Below a wire-drum shelf on a robot's column hangs a skirt that hides the supporting tube and stiffens the shelf's edge; two of these parts make it. From the column's face and the shelf's centreline, the shelf's edge starts at 246 mm half width, widens to 266 mm at 120 mm out, and ends 638 mm out with its corner cut by 30 mm. The tube under the shelf is 80 mm high and reaches 215 mm to each side. Knocks from drums and forks are the only direct load, and 120 are needed each year.

I split the skirt at the middle of the far edge, because a single U about 1.8 m long is awkward in the press. Each half has only two bends, a slight one 120 mm from the column and a right angle at the far corner. It is plain and equally high throughout, so turned over it becomes the other side, and one blank serves both.

It is 83 mm high, 3 mm more than the tube it hides. In 2 mm S235 the upright sheet is stiff where the shelf's plate is weak.

Its outside runs 6 mm inside the shelf's straight edges, which leaves a ledge for a fillet weld from below. The exception is the far corner. There the shelf is cut off and the skirt is square, so about 11 mm of bend stands out and must be deburred well. I accept that to save a third bend.

The part in FreeCAD (millimetres):

```python
"""Shelf apron."""

import math
import FreeCAD as App
import Part
from FreeCAD import Vector

Z = Vector(0, 0, 1)
SHEET = 2
COLUMN_X = 240
COLUMN_Y = 292
SHELF_END = 924
SHELF_HALF = 260
SHELF_FLARE = 120
SHELF_Z = (560, 643, 715)


def folded(profile, span, t):
    """Sheet bent to the left along lines parallel to z, with inner radius t. It lies to the left of the profile; span: from and to along z."""
    r, points = t, [Vector(x, y, span[0]) for x, y in profile]
    ways = [(b - a).normalize() for a, b in zip(points, points[1:])]
    outer, inner, start = [], [], points[0]
    for k, way in enumerate(ways):
        left, end = Z.cross(way), points[k + 1]
        if k + 1 < len(ways):
            radius = r + t
            setback = radius * math.tan(way.getAngle(ways[k + 1]) / 2)
            end = end - way * setback
        outer.append(Part.makeLine(start, end))
        inner.append(Part.makeLine(start + left * t, end + left * t))
        if k + 1 < len(ways):
            start = points[k + 1] + ways[k + 1] * setback
            centre = end + left * radius
            out = (points[k + 1] - centre).normalize()
            outer.append(Part.Arc(end, centre + out * radius, start).toShape())
            inner.append(Part.Arc(end + left * t, centre + out * r, start + Z.cross(ways[k + 1]) * t).toShape())
    first, last = Z.cross(ways[0]) * t, Z.cross(ways[-1]) * t
    edges = outer + [Part.makeLine(points[-1], points[-1] + last)] + inner[::-1] + [Part.makeLine(points[0] + first, points[0])]
    return Part.Face(Part.Wire(edges)).extrude(Z * (span[1] - span[0]))


# From the column to the far edge.
end = SHELF_END - COLUMN_Y
side = [(COLUMN_X, 0), (SHELF_HALF, SHELF_FLARE), (SHELF_HALF, end)]
half = (SHELF_Z[1] - SHELF_Z[0]) / 2
apron = folded(side + [(0, end)], (-half, half), SHEET)

result = apron
Part.show(result)
```
